Holds a sprung stack of coins in a toy case, lets them out singly, and keeps the lid shut. Datum: centre of the case body's underside, z up, front +y, mm.
- Coins: 23.5 × 1.5 or 22.6 × 1.7, axis y 0.7, stack top z 40.8, pushed up with 5 N. A thumb slides the top one forward.
- Body: round rebate 29.9 diameter, rim z 33; flats at x ±10.2 below z 25.5.
- Floor disc: 24 diameter, top z 25.5, with four hooks 1.7 wide at x ±7.85, z 22.3 to 23.6, reaching 12.65 from the coins' axis.
- Hinge tie behind: 11.2 wide, up to z 36, its front 12.15 from the coins' axis.
- Lid: inside radius 15, hinge axis y −14, z 30.9. Front bead, 8 wide, radius 14.6, z 35.3, and above it a recess 10 wide, radius 15.25; should open at about 5 N. Closed above z 42.2, mid-front above 38.4.
- 100,000 a year.

A spring catch, a coin guide and snap windows in one piece call for a moulding, and ABS flexes enough for the catch.

The bore is 23.9 at the top. A lip of radius 9.8 covers the coins' edge to 1.5 past their centre, so it holds the stack down yet leaves the front open. There the rim is 2 mm below the lip: one 1.7 coin passes, two of 1.5 don't. A ramp lifts a coin that sits low, and a notch 10 wide at the back bares its edge.

The catch is a tongue 8 wide, 1.45 thick at its root, between slits with round ends. It leans out to stay clear of the coins. Its barb stands at radius 14.95, 0.35 past the bead. The bead swings 0.04 inward as the lid rises, so it presses the barb in 0.39. At an estimated 7 N/mm and on a 50° slope that makes 3.3 N before friction, and 5 N with a friction of 0.2. A barb at radius 15.15 would be pressed in 0.62 and take 7.9 N, which is 2.9 N too much.

A 1 mm deck centres the cup in the body with 0.1 a side. Below it, skirts carry the hooks' windows.

CAD program (OpenSCAD, mm):

```openscad
// Coin cup: a tube for the coins, with a lip that holds them down and a sprung tongue that holds the lid shut.

$fn = 96;
EPS = 0.01;

R = 16;  // body and lid
PLAY = 0.1;  // a side in forks and channels
GAP = 0.2;  // where one piece swings past another
WALL = 1.2;  // of mouldings
SKIN = 1;  // of flat plates
LEAD_IN = 0.3;
// degrees: as a rule, on deep cores, on faces that guide
DRAFT = 1;
CORE_DRAFT = 0.8;
SLIDE_DRAFT = 0.55;
SLOPE = tan(DRAFT);
CORE_SLOPE = tan(CORE_DRAFT);
SLIDE_SLOPE = tan(SLIDE_DRAFT);
BODY_H = 33;
ROOM_R = 14.95;
LEDGE_Z = 25.5;
DECK_R = ROOM_R - PLAY;
DECK_Z = BODY_H - SKIN;
RELIEF_R = 2.6;  // rounds the body's back edge beside the lid's hinge
STRAP_W = 11.2;
STRAP_TOP = 36;
BEAD_R = 14.6;
CATCH_Z = 2.3;
COIN_STACK = 14.1;
COIN_GAP = 2;
CUP_Y = 0.7;
BORE_R = 11.95;
CUP_R = 13.1;
GATE_SINK = 0.5;  // the cup is gated on a sunk flat, which keeps the stub out of its fit
LIP_R = 9.8;
LIP_END = 1.5;
LIP_Z = LEDGE_Z + WALL + COIN_STACK;
// a sunk coin rides up the ramp; a notch at the back bares the top coin's edge
RIM_RAMP = 0.55;
THUMB_W = 10;
THUMB_DEPTH = 1.2;
SKIRT_R = 13.6;
SKIRT_X = 10.1;
SKIRT_Z = 20.7;
HOOK_X = 7.85;
HOOK_W = 1.7;
HOOK_Z = 22.3;
HOOK_H = 1.3;
SNAP_W = 8;
SNAP_SLIT = 1;
SNAP_ROOT_Z = 26.2;
SNAP_TOP_Z = 37.6;
SNAP_LEAN = 0.75;
SNAP_TIP = 0.6;
SNAP_NECK = 1;
// 7 N/mm, and the bead presses it 0.39 in: about 5 N to open, with friction
BARB_R = 14.95;
BARB_LAND = 0.2;
BARB_ANGLE = 50;
BARB_PRESS = 0.04;
BARB_SLOPE = tan(BARB_ANGLE);
BARB_Z = BODY_H + CATCH_Z + (BARB_R - BEAD_R - BARB_PRESS) / BARB_SLOPE;
FAR = 50;  // past every piece

top = LIP_Z + SKIN;
rim_z = LIP_Z - COIN_GAP;

// The outline between two drafted flats at plus and minus x.
function flats(z0, z1, x0, x1) = [[-x0, z0], [x0, z0], [x1, z1], [-x1, z1]];

// A box between three pairs of planes.
module block(xs, ys, zs) {
    translate([xs[0], ys[0], zs[0]])
        cube([xs[1] - xs[0], ys[1] - ys[0], zs[1] - zs[0]]);
}

// A drafted upright round.
module cone(z0, z1, r0, r1, y = 0) {
    translate([0, y, z0])
        cylinder(h = z1 - z0, r1 = r0, r2 = r1);
}

// An upright outline in x and z, drawn out from y0 to y1.
module prism(y0, y1) {
    translate([0, y1, 0])
        rotate([90, 0, 0])
            linear_extrude(height = y1 - y0)
                children();
}

// The corner that the lid's rim sweeps as it opens.
module hinge_relief() {
    translate([-R, RELIEF_R - R, BODY_H - RELIEF_R])
        rotate([90, 0, 90])
            linear_extrude(height = 2 * R)
                difference() {
                    translate([-R, 0]) square(R);
                    circle(RELIEF_R);
                }
}

// The coins' room, up to the lip.
module cup_bore() {
    z0 = SKIRT_Z - EPS;
    cone(z0, LIP_Z, BORE_R + (LIP_Z - z0) * SLIDE_SLOPE, BORE_R, y = CUP_Y);
}

// The gap in the front of the cup in which the tongue stands. The slit on each side of it ends round.
module tongue_gap() {
    half = SNAP_W / 2 + SNAP_SLIT;
    prism(LIP_R, R) {
        union() {
            polygon(flats(SNAP_ROOT_Z, LIP_Z, half, half + (LIP_Z - SNAP_ROOT_Z) * SLOPE));
            for (s = [1, -1])
                translate([s * (SNAP_W + SNAP_SLIT) / 2, SNAP_ROOT_Z])
                    circle(SNAP_SLIT / 2);
        }
    }
}

// The window in the back of the cup in which the hinge strap stands.
module strap_window() {
    z0 = SKIRT_Z - EPS;
    z1 = STRAP_TOP + LEAD_IN;
    half = STRAP_W / 2 + GAP;
    prism(-R * 3 / 2, -R / 2)
        polygon(flats(z0, z1, half + (z1 - z0) * SLIDE_SLOPE, half));
}

// The windows in the skirts for the floor's hooks.
module hook_windows() {
    for (s = [1, -1]) {
        x = s * HOOK_X;
        block([x - HOOK_W / 2 - PLAY, x + HOOK_W / 2 + PLAY], [-FAR, FAR], [HOOK_Z, HOOK_Z + HOOK_H]);
    }
}

// The front of the rim is cut down and ramped, and lets one coin out.
module rim_cut() {
    ramp_z = rim_z - RIM_RAMP - GAP;
    intersection() {
        translate([0, CUP_Y, 0])
            rotate_extrude()
                polygon([[0, ramp_z], [BORE_R - GAP, ramp_z], [BORE_R + RIM_RAMP, rim_z],
                         [2 * R, rim_z], [2 * R, FAR], [0, FAR]]);
        block([-R, R], [CUP_Y + LIP_END, R], [0, FAR + EPS]);
    }
}

module thumb_notch() {
    notch_z = LIP_Z - THUMB_DEPTH;
    low = THUMB_W / 2;
    high = low + THUMB_DEPTH;
    prism(-2 * R, -LIP_END)
        polygon([[-low, notch_z], [low, notch_z], [high, top], [high, top + EPS],
                 [-high, top + EPS], [-high, top]]);
}

module tongue() {
    // it leans out, so that it clears the coins when the lid presses its barb in
    inner = BORE_R + (LIP_Z - SNAP_ROOT_Z) * SLIDE_SLOPE;
    outer = SKIRT_R - (DECK_Z - SNAP_ROOT_Z) * SLIDE_SLOPE;
    barb = BARB_R - CUP_Y;
    tip = inner + SNAP_LEAN;
    neck = tip + SNAP_NECK - PLAY;
    half = SNAP_W / 2;
    tip_half = half - (SNAP_TOP_Z - SNAP_ROOT_Z) * SLOPE;
    root = SNAP_ROOT_Z - EPS;  // sunk into the wall below
    intersection() {
        translate([0, CUP_Y, 0])
            rotate_extrude()
                polygon([[inner + EPS, root], [outer - EPS, root], [outer, SNAP_ROOT_Z],
                         [neck, BARB_Z - (barb - neck) / BARB_SLOPE], [barb, BARB_Z],
                         [barb, BARB_Z + BARB_LAND], [tip + SNAP_TIP, SNAP_TOP_Z],
                         [tip, SNAP_TOP_Z], [inner, SNAP_ROOT_Z]]);
        prism(0, R)
            polygon([[-half, root], [half, root], [half, SNAP_ROOT_Z], [tip_half, SNAP_TOP_Z],
                     [-tip_half, SNAP_TOP_Z], [-half, SNAP_ROOT_Z]]);
    }
}

// The skirts hang between the body's flats, the deck is centred in its rebate, and the collar stands in the lid.
module shell() {
    draft = (DECK_Z - SKIRT_Z) * SLIDE_SLOPE;
    over = EPS * SLIDE_SLOPE;
    intersection() {
        cone(SKIRT_Z, DECK_Z + EPS, SKIRT_R - draft, SKIRT_R + over, y = CUP_Y);
        prism(-FAR, FAR)
            polygon(flats(SKIRT_Z, DECK_Z + EPS, SKIRT_X - draft, SKIRT_X + over));
    }
    difference() {
        cone(DECK_Z, BODY_H, DECK_R, DECK_R);
        block([DECK_R - GATE_SINK, R], [-R, R], [DECK_Z - EPS, BODY_H + EPS]);
    }
    cone(BODY_H - EPS, top, CUP_R + EPS * CORE_SLOPE, CUP_R - (top - BODY_H) * CORE_SLOPE, y = CUP_Y);
}

module coin_cup() {
    difference() {
        shell();
        cup_bore();
        cone(0, FAR, LIP_R, LIP_R, y = CUP_Y);
        rim_cut();
        thumb_notch();
        strap_window();
        hook_windows();
        hinge_relief();
        tongue_gap();
    }
    tongue();
}

coin_cup();
```
